Two lens cells in a microscope objective must stand 4.00 ±0.02 mm apart, face to face, inside a 16 mm bore, and the piece between them must also stop light that would graze the bore's wall. Measured from the rear cell's face, that cell offers a flat ring from 11.4 to 15.3 mm diameter at 0 mm, and the front cell one from 12.2 to 15.6 mm at 4 mm; image light fills at most 9.1 mm between them. It carries only the light axial clamping of the stack, and 20,000 are wanted yearly.

Length is the one close dimension, so this is a plain turned ring, faced to 4 mm with parallel ends. Brass C360 cuts cleanly and takes a black finish.

Its 15.8 mm outside drops into the bore with 0.1 mm a side; it need not centre anything. The ends are recessed to 13.5 mm, which leaves narrow rings that land on the flats of both cells.

Between the recesses stands a stop with a 10 mm hole, at least 0.4 mm a side clear of the image light. It is 0.8 mm thick at its root but bevelled on its rear side to a 0.2 mm edge, because a thick bore would itself reflect grazing light. With the stop at mid-length, each recess is only 1.6 mm deep and a short boring tool reaches it from either end.

The part in build123d (millimetres):

```python
"""Spacer."""

from build123d import *

EDGE = 0.2  # edge break; it clears the turning tools' nose radius
SPACER_D, SPACER_BORE_D, SPACER_L = 15.8, 13.5, 4
GLARE_STOP_D, GLARE_STOP_T = 10, 0.8
STOP_LAND = 0.2  # the stop is bevelled to this edge
SPACER_RECESS = (SPACER_L - GLARE_STOP_T) / 2
GLARE_BEVEL = GLARE_STOP_T - STOP_LAND


def disc(d, z0, z1, mode=Mode.ADD):
    """A round step, or a bore, from z0 to z1."""
    with BuildSketch(Plane.XY.offset(z0)) as section:
        Circle(d / 2)
    extrude(section.sketch, z1 - z0, mode=mode)


def rims(piece, *places):
    """The round edges at each (diameter, height)."""
    return [edge for edge in piece.edges().filter_by(GeomType.CIRCLE) for d, z in places
            if abs(2 * edge.radius - d) < 1e-4 and abs(edge.arc_center.Z - z) < 1e-4]


with BuildPart() as spacer:
    disc(SPACER_D, 0, SPACER_L)
    disc(GLARE_STOP_D, 0, SPACER_L, Mode.SUBTRACT)
    disc(SPACER_BORE_D, 0, SPACER_RECESS, Mode.SUBTRACT)
    disc(SPACER_BORE_D, SPACER_L - SPACER_RECESS, SPACER_L, Mode.SUBTRACT)
    chamfer(rims(spacer, (GLARE_STOP_D, SPACER_RECESS)), GLARE_BEVEL)
    chamfer(rims(spacer, *[(d, z) for d in (SPACER_D, SPACER_BORE_D) for z in (0, SPACER_L)]), EDGE)

result = spacer.part
```
